- Front cover for the upper part of a robot's torso; people work near it, so no sharp corners.
- Datum: centre of the flange face on the robot's large arm, to which the torso is bolted; x forward, y left, z up.
- Inside: a frame plate with its top at z 47, front edge at x 62 within y ±30, falling back to x 52 at y ±80. Shoulder frames pass out at both sides, x 0 to 52, z ±47.
- Frame screws stand 5 mm above the plate at x 5, y ±54 and ±82.
- On top: a neck base, Ø87, centred at x 50. Its M4 screws go into the frame plate at (50, ±33) and (22, ±20). A lead needs a 14 mm grommet at (44, 0).
- Shoulder covers begin at y ±97.3, with their fronts at x 58. A belly shell meets this part at z −45.
- Fitted from the front, after the belly shell and before the neck. 150 a year.

A curved cover that bears only a light neck and head, at 150 a year, is a print; a mould wouldn't pay. I use PETG with 3 mm walls. Only the leaning front is thinner: 2.8 mm at its lower edge and 1.8 mm just under the roof, which is still enough for a cover.

The shell is 194 mm wide, just inside the shoulder covers. Its arched front ends level with the covers. The roof's front edge is rounded to a 2 mm radius, because a square one would be a sharp corner where people work; the shell is still 3.4 mm thick across that corner. The rounding bares the covers' inner corners by up to 2 mm in height and, as the arch meets them at a slant, 3.2 mm from front to rear, so I ask their designer for the same radius on the covers' upper front edges. The arch leans forward from x 70 at the lower edge to x 104 near the top, which puts the whole neck base on the roof. Printed roof down, the walls lean in by only about 20° and need no support. The rounding starts almost flat on the print bed, but at 2 mm it needs none either; any rough beads are sanded off.

The roof lies on the frame plate, from z 47 to 50. The neck's four screws pass through it into the frame, so they hold the shell as well and it needs no screws of its own.

It goes on from the front, past screw heads that stand higher than the roof. Four notches, open to the rear, let them through. Windows in both sides do the same for the shoulder frames.

CAD program (build123d, mm):

```python
"""Chest shell."""

import math
from functools import cache
from build123d import *

TORSO_Y, TORSO_TOP, TORSO_BOTTOM, TORSO_REAR = 97, 50, -225, -12
TORSO_CORNER, TORSO_BULGE, TORSO_NOSE, CHEST_Z, SHELL_T = 58, 70, 104, -45, 3
FRAME_Z = 42
FRAME_T = 5
CHEST_T = 10
ROOF_R = 2  # rounds the roof's front edge, since people work near it
CHEST_SCREW_Y = (-82, -54, 54, 82)
NECK_X = 50
NECK_SCREWS = ((50, -33), (50, 33), (22, -20), (22, 20))
CLEAR = {2.5: 2.9, 3: 3.4, 4: 4.5, 5: 5.5, 6: 6.6, 8: 9, 10: 11, 12: 13.5}
CUT, KEEP = Mode.SUBTRACT, Mode.INTERSECT
X, Y, Z = Vector(1, 0, 0), Vector(0, 1, 0), Vector(0, 0, 1)


def facing(way, at):
    """The plane at that x, y or z which looks along way; spots on it are (y, z), (x, z) or (x, y)."""
    axis = "xyz".index(way[1])
    normal = (X, Y, Z)[axis] * (1 if way[0] == "+" else -1)
    plane = Plane((X, Y, Z)[axis] * at, x_dir=Y if axis == 0 else X, z_dir=normal)
    plane.hand = round(plane.y_dir.dot(Y if axis == 2 else Z))
    return plane


def places(plane, spots):
    return [plane.location * Pos(u, v * plane.hand) for u, v in spots]


def lug(radius, toward, half=None, at=(0, 0)):
    """A round eye with a strap, half wide to each side, that runs to the point toward."""
    run = Vector(toward) - Vector(at)
    with BuildSketch() as sketch:
        with Locations(Location(at, math.degrees(math.atan2(run.Y, run.X)))):
            Circle(radius)
            Rectangle(run.length, 2 * (half or radius), align=(Align.MIN, Align.CENTER))
    return sketch.sketch


def pad(sketch, axis, start, end, mode=Mode.ADD):
    """Extrudes a sketch drawn in (y, z), (x, z) or (x, y) along that axis."""
    plane, way = {"x": (Plane.YZ, X), "y": (Plane.XZ, Y), "z": (Plane.XY, Z)}[axis]
    extrude((plane * sketch).moved(Pos(way * min(start, end))), amount=abs(end - start), dir=way, mode=mode)


def slab(x, y, z, mode=Mode.ADD):
    with Locations((min(x), min(y), min(z))):
        Box(*(max(v) - min(v) for v in (x, y, z)), align=Align.MIN, mode=mode)


def holes(plane, spots, d, depth):
    with Locations(*places(plane, spots)):
        Cylinder(d / 2, depth, align=(Align.CENTER, Align.CENTER, Align.MAX), mode=CUT)


def torso_plan(inset, rear, apex, shift=0):
    """A level section: straight sides and an arched front."""
    corner, half = TORSO_CORNER - inset + shift, TORSO_Y - inset
    with BuildSketch() as plan:
        with BuildLine():
            Polyline((corner, half), (rear, half), (rear, -half), (corner, -half))
            ThreePointArc((corner, -half), (apex - inset + shift, 0), (corner, half))
        make_face()
    return plan.sketch


def torso_body(inset, rear):
    """A bowed belly, and above it a chest that leans out into a round nose."""
    top, lean = TORSO_TOP - inset, TORSO_NOSE - TORSO_BULGE + 2
    with BuildPart() as chest:
        loft([Pos(0, 0, CHEST_Z) * torso_plan(inset, rear, TORSO_BULGE), Pos(0, 0, top) * torso_plan(inset, rear - lean, TORSO_BULGE, lean)], ruled=True)
        pad(torso_plan(inset, rear, TORSO_NOSE), "z", CHEST_Z, top, KEEP)
        pad(torso_plan(inset, rear, TORSO_BULGE), "z", TORSO_BOTTOM + inset, CHEST_Z)
    return chest.part


@cache
def torso_skin():
    with BuildPart() as skin:
        add(torso_body(0, TORSO_REAR))
        add(torso_body(SHELL_T, TORSO_REAR - 1), mode=CUT)
        slab((TORSO_REAR, 0), (-TORSO_Y, TORSO_Y), (-TORSO_TOP - 0.5, TORSO_TOP), CUT)
        for s in (-1, 1):  # windows for the shoulder frame
            slab((0, TORSO_CORNER - SHELL_T - 1), (s * (TORSO_Y - SHELL_T), s * TORSO_Y), (-FRAME_Z - FRAME_T - 0.5, FRAME_Z + FRAME_T), CUT)
    return skin.part


top = facing("+z", TORSO_TOP)
with BuildPart() as shell:
    add(torso_skin())
    split(bisect_by=Plane.XY.offset(CHEST_Z))
    fillet(shell.edges().group_by(Axis.Z)[-1].sort_by(Axis.X)[-1], ROOF_R)  # the foremost edge of the roof
    holes(top, NECK_SCREWS, CLEAR[4], SHELL_T)
    holes(top, [(NECK_X - 6, 0)], 14, SHELL_T)
    for y in CHEST_SCREW_Y:  # notches for the frame's screws
        pad(lug(5, (-1, y), at=(CHEST_T / 2, y)), "z", TORSO_TOP - SHELL_T, TORSO_TOP, CUT)

result = shell.part
```
